Four of these hold up the deck of a benchtop centrifuge, so we need 10,000 a year.

The deck's underside is 265 mm above the base plate's top. Datum is the axis of the deck's M8 screw, which needs a nut beneath. The base plate has an M8 thread 13 mm to one side of that axis; call that side the inside.

Room at the top, to the deck's bends: 40 mm from the axis inside, 13.5 mm outside. At the bottom the mains inlet begins 3 mm short of the axis.

The lid's 600 N gas spring pulls the deck up by its hinges. It stands 435 mm from one rear post and 63 mm beyond the other, which may take 600 × 435 / 372 = about 700 N. A spanner must reach both screws, from the outside on two posts and from the side on two. Dry, inside the case.

The post joins two plates 265 mm apart, and a spanner must reach both screws. A strip bent to a C does that: the web stands inside and leaves three sides open.

I use S235, 30 mm wide and 5 mm thick, laser-cut, bent twice and zinc plated.

The web's middle is 31.5 mm from the deck screw, so a pull also bends the top flange. In a 4 mm strip, with its middle at 32 mm, a free flange would see 700 × 32 / (30 × 4² / 6) = 280 MPa at 700 N, above the 235 MPa yield. The nut holds it flat to the deck, but the long web is too slender to keep the bend square, so this only shortens the lever to the nut's edge, 26 mm from the web's middle. That would leave 700 × 26 / 80 = 228 MPa, with practically no margin. At 5 mm even a free flange sees only 700 × 31.5 / (30 × 5² / 6) = 176 MPa. A pull test must confirm it.

The top flange ends 10 mm past its hole's centre, 3.5 mm short of the deck's bend. The foot is shorter and ends 5 mm before the datum axis, because of the mains inlet. That leaves a gap of 2 mm; a foot 2 mm longer would touch the inlet, with no gap for the play in its hole. Both holes are 9 mm, so the M8 screws have some play for lining up the deck.

The part in FreeCAD (millimetres):

```python
"""Post. A strip bent to a C, about the deck's screw.

The screw's axis is x = y = 0, and -y is the inside. z = 0 is the bench, 21 mm below
the base plate's top (FLOOR); BOWL_TOP is the deck's underside.
"""

import math

import FreeCAD as App
import Part
from FreeCAD import Vector

BASE_Z = 13
BASE_T = 8
FLOOR = BASE_Z + BASE_T
DECK_Z = 290
DECK_T = 4
POST_W = 30
POST_T = 5
POST_REACH = 34
POST_FOOT = 13
BOWL_TOP = DECK_Z - DECK_T

t, half, y = POST_T, POST_W / 2, -POST_REACH


def line(*points):
    """The straight edges through points (y, z), on the strip's side."""
    return Part.makePolygon([Vector(-half, v, w) for v, w in points]).Edges


def bend(r, z, way):
    """A quarter arc about height z, from the upright to a leg above (way 1) or below (way -1)."""
    centre = Vector(-half, y + 2 * t, z)
    m = r * math.sqrt(0.5)
    arc = Part.Arc(centre + Vector(0, -r, 0), centre + Vector(0, -m, way * m), centre + Vector(0, 0, way * r))
    return arc.toShape()


low, high = FLOOR + 2 * t, BOWL_TOP - 2 * t
top_end = y + POST_REACH + 10
foot_end = y + POST_REACH - POST_FOOT + 8  # 2 mm clear of the mains inlet

edges = line((foot_end, FLOOR), (y + 2 * t, FLOOR))
edges += [bend(2 * t, low, -1)]
edges += line((y, low), (y, high))
edges += [bend(2 * t, high, 1)]
edges += line((y + 2 * t, BOWL_TOP), (top_end, BOWL_TOP), (top_end, BOWL_TOP - t), (y + 2 * t, BOWL_TOP - t))
edges += [bend(t, high, 1)]
edges += line((y + t, high), (y + t, low))
edges += [bend(t, low, -1)]
edges += line((y + 2 * t, FLOOR + t), (foot_end, FLOOR + t), (foot_end, FLOOR))

post = Part.Face(Part.Wire(edges)).extrude(Vector(POST_W, 0, 0))
post = post.cut(Part.makeCylinder(9 / 2, t, Vector(0, 0, BOWL_TOP - t)))
post = post.cut(Part.makeCylinder(9 / 2, t, Vector(0, -POST_FOOT, FLOOR)))

result = post
Part.show(result)
```
